Folding arm for a pocket quadcopter, carrying one motor; 200,000 a year. Origin on the pivot, z from the floor, arm folded along +x.

- Motor axis: (45.35, -6.41). Foot at z 3.6, four M1.4 threads on an 8.5 mm circle. Shaft end and 3.2 mm clip reach 1.3 mm below it. The 13.8 mm bell spins above z 6.7.
- Pivot: steel pin, 4 mm knurled shank from z 6.9 to 10.3, 7.4 mm head below.
- Detent cam: presses down at z 10.3 with 14 N. Two lobes in line, 7.5 mm overall, 35° flanks, lying at 19° to the arm when folded and 98° when open; it must push the arm on to its stops.
- Stops: body recess, radius 6.95, from 33° to 136°, z 3.6 to 10.6. Swing 79°.
- Foot cap: 8.3 mm soft spigot from below, at z 1.8.
- Three 0.7 mm leads with a 5.9 x 1.7 mm plug run from motor to pivot, hidden. There they pass out of the knuckle into a window of the body at 92°, z 3.3 to 5.6, and stay in it while the arm swings.
- Folded, stay inside y -15.
- Lift 1 N, motor torque 7.5 mN m at peak.

Flight loads are small: 1 N at 45.8 mm bends the root with 46 mN m. Handling and the hidden leads decide the section. Glass-filled nylon is stiff enough to be moulded as an open channel, 8.2 mm wide and 8.5 mm high, with side walls of about 1.6 mm and a 1.2 mm roof. Two cross ribs stiffen it above the leads. The trough's mouth has a 1 mm deep rebate for a cover, and its way into the motor cup lets the plug through.

The beam curves near the pivot to follow the body's round end. The cup leaves about 0.3 mm round the bell. Its floor is 1.8 mm thick, with the screw heads sunk 0.7 mm and a 3.8 mm hole for shaft and clip.

The pin is pressed into a 3.96 mm bore. Two V notches, 1 mm deep, cross the knuckle's top at 14° and 103°. Each lies 5° beyond the cam's rest, so the flanks keep pushing the arm on to its stop. A 24° tooth of radius 6.7 uses the recess's 103° to give the 79° swing.

CAD program (build123d, mm):

```python
"""Arm cw."""

import functools
import math
from build123d import *

LENGTH = 135
WIDTH = 67
END_R = WIDTH / 2
END_X = LENGTH / 2 - END_R
WALL = 1.2
DRAFT = 1
BELLY_Z = 1.8
CLEAR_D = 1.6
SINK_D = 2.8
SINK_H = 0.7
PIVOT_X, PIVOT_Y, ARM_L, FOLD = 54.7, 18.5, 45.8, 79
ARM_TOP, ARM_W, KNUCKLE_R, CUP_R = 10.3, 8.2, 5.4, 8.25
BEND_AT = Vector(PIVOT_X - END_X, -PIVOT_Y)  # the folded arm follows the body's round end
BEND_R = BEND_AT.length + KNUCKLE_R
BEND_FROM = math.degrees(math.atan2(PIVOT_Y, END_X - PIVOT_X))
CUP_Y = BEND_R - PIVOT_Y - CUP_R
CUP = Vector(math.sqrt(ARM_L ** 2 - CUP_Y ** 2), CUP_Y)
CUP_BORE, CUP_FLOOR_Z, CUP_HOLE_D, MOTOR_PCD, MOTOR_TURN = 14.5, 3.6, 3.8, 8.5, 23
GATE_W, KNUCKLE_GATE, CUP_GATE_W, CUP_GATE, GATE_TOP_Z = 3, 52, 6.5, 150, 6.2  # ways for the leads; the cup's passes the plug
LEAD_AT = 268
LEAD_TOP_Z = 5.6
WIRE_COVER_T = 1
ARM_RIBS = (14, 28)
KNUCKLE_BORE = 8.2
PIN_SHANK_D = 4
PIN_PRESS = 0.04
PIN_SEAT_Z = 6.9
PIN_MOUTH = 0.3
CAM_AT = 161
LOBE_TIP = 0.4
LOBE_FLANK = 35
NOTCH_L = 8.2
NOTCH_DEPTH = 1
OVERTRAVEL = 5
TOOTH_FROM = 224
TOOTH_TO = 248
TOOTH_R = 6.7
TOOTH_TOP_Z = 9.9
RECESS_Z = 3.6
LOW = (Align.CENTER, Align.CENTER, Align.MIN)


def polar(r, angle):
    return Vector(r, 0).rotate(Axis.Z, angle)


def drafted(outline, z0, z1, angle=DRAFT):
    """The outline, true at z0, drawn in by the draft on its way up or down to z1."""
    faces = [f if f.normal_at().Z > 0 else -f for f in outline.faces()]
    solids = [Solid.extrude_taper(f, (0, 0, abs(z1 - z0)), angle) for f in faces]
    return [Pos(0, 0, z0) * (s if (s.center().Z > 0) == (z1 > z0) else s.mirror(Plane.XY)) for s in solids]


def peg(d, z0, z1, at=(0, 0), angle=DRAFT):
    """A round boss or core pin, d at z0 and drafted toward z1."""
    plane = Plane((*at, z0), z_dir=(0, 0, z1 - z0))
    return Solid.make_cone(d / 2, d / 2 - abs(z1 - z0) * math.tan(math.radians(angle)), abs(z1 - z0), plane)


def rib(x0, x1, y0, y1, z0, z1, angle=DRAFT):
    """A rectangular rib or pocket, true at z0 and drafted toward z1."""
    return drafted(Pos((x0 + x1) / 2, (y0 + y1) / 2) * Face.make_rect(abs(x1 - x0), abs(y1 - y0)), z0, z1, angle)[0]


def sector(r0, r1, start, stop):
    with BuildSketch() as face:
        with BuildLine():
            for r in (r0, r1):
                CenterArc((0, 0), r, start, stop - start)
            for angle in (start, stop):
                Line(polar(r0, angle), polar(r1, angle))
        make_face()
    return face.sketch


def arm_band(inset=0.0):
    """The arm's beam in plan: an arc round the body's end, then straight to the cup."""
    outer, inner = BEND_R - inset, BEND_R - ARM_W + inset
    with BuildSketch() as band:
        with BuildLine():
            a = CenterArc(BEND_AT, outer, 90, BEND_FROM - 90)
            b = CenterArc(BEND_AT, inner, 90, BEND_FROM - 90)
            Line(a @ 1, b @ 1)
            Polyline(a @ 0, (CUP.X, (a @ 0).Y), (CUP.X, (b @ 0).Y), b @ 0)
        make_face()
    return band.sketch


def trough_plan(inset, grow=0.0):
    """The trough for the leads, with its gates through knuckle and cup."""
    with BuildSketch() as plan:
        add(arm_band(inset - grow))
        Circle(KNUCKLE_R + 0.3 - grow, mode=Mode.SUBTRACT)
        with Locations(CUP):
            Circle(CUP_R + 0.3 - grow, mode=Mode.SUBTRACT)
        with Locations(Location(polar(KNUCKLE_R, KNUCKLE_GATE), KNUCKLE_GATE)):
            Rectangle(4, GATE_W + 2 * grow)
        with Locations(Location(CUP + polar(7.55, CUP_GATE), CUP_GATE)):
            Rectangle(3.3 + 2 * grow, CUP_GATE_W + 2 * grow)
    return plan.sketch


def lobes(depth, length):
    """A V ridge along x with its tip at z = -depth: the cam's lobes and the knuckle's notches."""
    half = LOBE_TIP / 2 + depth / math.tan(math.radians(LOBE_FLANK))
    with BuildPart() as ridge:
        with BuildSketch(Plane.YZ):
            Polygon((-half, 0), (-LOBE_TIP / 2, -depth), (LOBE_TIP / 2, -depth), (half, 0), align=None)
        extrude(amount=length / 2, both=True)
        Cylinder(length / 2 - 0.01, 4, mode=Mode.INTERSECT)
    return ridge.part


def arm_plan():
    inner_y = BEND_R - ARM_W - PIVOT_Y
    with BuildSketch() as plan:
        with BuildLine():
            outer = CenterArc(BEND_AT, BEND_R, 90, BEND_FROM - 90)
            meet = math.degrees(math.acos((KNUCKLE_R ** 2 + BEND_AT.length ** 2 - (BEND_R - ARM_W) ** 2) / (2 * KNUCKLE_R * BEND_AT.length)))
            knuckle = CenterArc((0, 0), KNUCKLE_R, BEND_FROM, 180 + meet)
            inner = RadiusArc(knuckle @ 1, (BEND_AT.X, inner_y), BEND_R - ARM_W)
            neck = Line(inner @ 1, (CUP.X - math.sqrt(CUP_R ** 2 - (inner_y - CUP.Y) ** 2), inner_y))
            cup = ThreePointArc(neck @ 1, CUP + Vector(CUP_R, 0), CUP + Vector(0, CUP_R))
            Line(cup @ 1, outer @ 0)
        make_face()
        fillet(plan.vertices().sort_by_distance(neck @ 1)[0], 7)
        fillet(plan.vertices().sort_by_distance(knuckle @ 1)[0], 3)
    return plan.sketch


def tooth_plan():
    return sector(KNUCKLE_R - 0.8, TOOTH_R, TOOTH_FROM, TOOTH_TO)


def arm_hollow():
    """All that is cored out of the arm from below."""
    with BuildPart() as beam:
        add(drafted(arm_band(1.6), BELLY_Z, ARM_TOP - WALL, 0.6))
        add([peg(2 * KNUCKLE_R + 0.8, ARM_TOP, BELLY_Z - 1, angle=0.6), peg(2 * CUP_R + 0.8, ARM_TOP, BELLY_Z - 1, (CUP.X, CUP.Y), 0.6)], mode=Mode.SUBTRACT)
        add([rib(x - 0.5, x + 0.5, 0, 20, ARM_TOP, GATE_TOP_Z) for x in ARM_RIBS], mode=Mode.SUBTRACT)
    with BuildPart() as hollow:
        add(beam.part)
        add(Rot(0, 0, KNUCKLE_GATE) * rib(3, 7.5, -GATE_W / 2 + 0.2, GATE_W / 2 - 0.2, BELLY_Z, GATE_TOP_Z))
        add(Location(CUP, CUP_GATE) * rib(6.1, 9.1, -CUP_GATE_W / 2 + 0.2, CUP_GATE_W / 2 - 0.2, BELLY_Z, GATE_TOP_Z))
        add(drafted(sector(KNUCKLE_BORE / 2 - 0.5, TOOTH_R + 0.5, LEAD_AT - FOLD - 7, LEAD_AT + 7), BELLY_Z, LEAD_TOP_Z, 3))
        with BuildSketch(Plane.XY.offset(BELLY_Z)):
            add(trough_plan(1))
        extrude(amount=WIRE_COVER_T)
        with Locations((0, 0, BELLY_Z)):
            Cylinder(KNUCKLE_BORE / 2, 1.5, align=LOW)
        add(peg(KNUCKLE_BORE, BELLY_Z + 1.5, PIN_SEAT_Z))
    return hollow.part


@functools.cache
def make_arm_ccw():
    with BuildPart() as arm:
        add(drafted(arm_plan(), BELLY_Z, ARM_TOP, 0.6))
        fillet(arm.faces().sort_by(Axis.Z)[-1].edges(), 0.35)
        add(drafted(tooth_plan(), RECESS_Z, TOOTH_TOP_Z, 0.6))  # the stop tooth
        add(arm_hollow(), mode=Mode.SUBTRACT)
        add(peg(CUP_BORE, ARM_TOP, CUP_FLOOR_Z, (CUP.X, CUP.Y), 0.6), mode=Mode.SUBTRACT)
        with Locations((CUP.X, CUP.Y, BELLY_Z)):
            Cylinder(CUP_HOLE_D / 2, 5, mode=Mode.SUBTRACT)
            with PolarLocations(MOTOR_PCD / 2, 4, MOTOR_TURN):
                Cylinder(CLEAR_D / 2, 5, mode=Mode.SUBTRACT)
                Cylinder(SINK_D / 2, SINK_H, align=LOW, mode=Mode.SUBTRACT)
        # The pin's seat, and notches for the cam at both rests
        with Locations((0, 0, PIN_SEAT_Z)):
            seat = (PIN_SHANK_D - PIN_PRESS) / 2
            Cylinder(seat, ARM_TOP - PIN_SEAT_Z, align=LOW, mode=Mode.SUBTRACT)
            Cone(seat + PIN_MOUTH, seat, PIN_MOUTH, align=LOW, mode=Mode.SUBTRACT)
        for angle in (CAM_AT + OVERTRAVEL, CAM_AT - FOLD - OVERTRAVEL):
            add(Location((0, 0, ARM_TOP), angle) * lobes(NOTCH_DEPTH, NOTCH_L), mode=Mode.SUBTRACT)
    return arm.part


with BuildPart() as arm:
    add(make_arm_ccw())
    mirror(about=Plane.XZ, mode=Mode.REPLACE)

result = arm.part
```
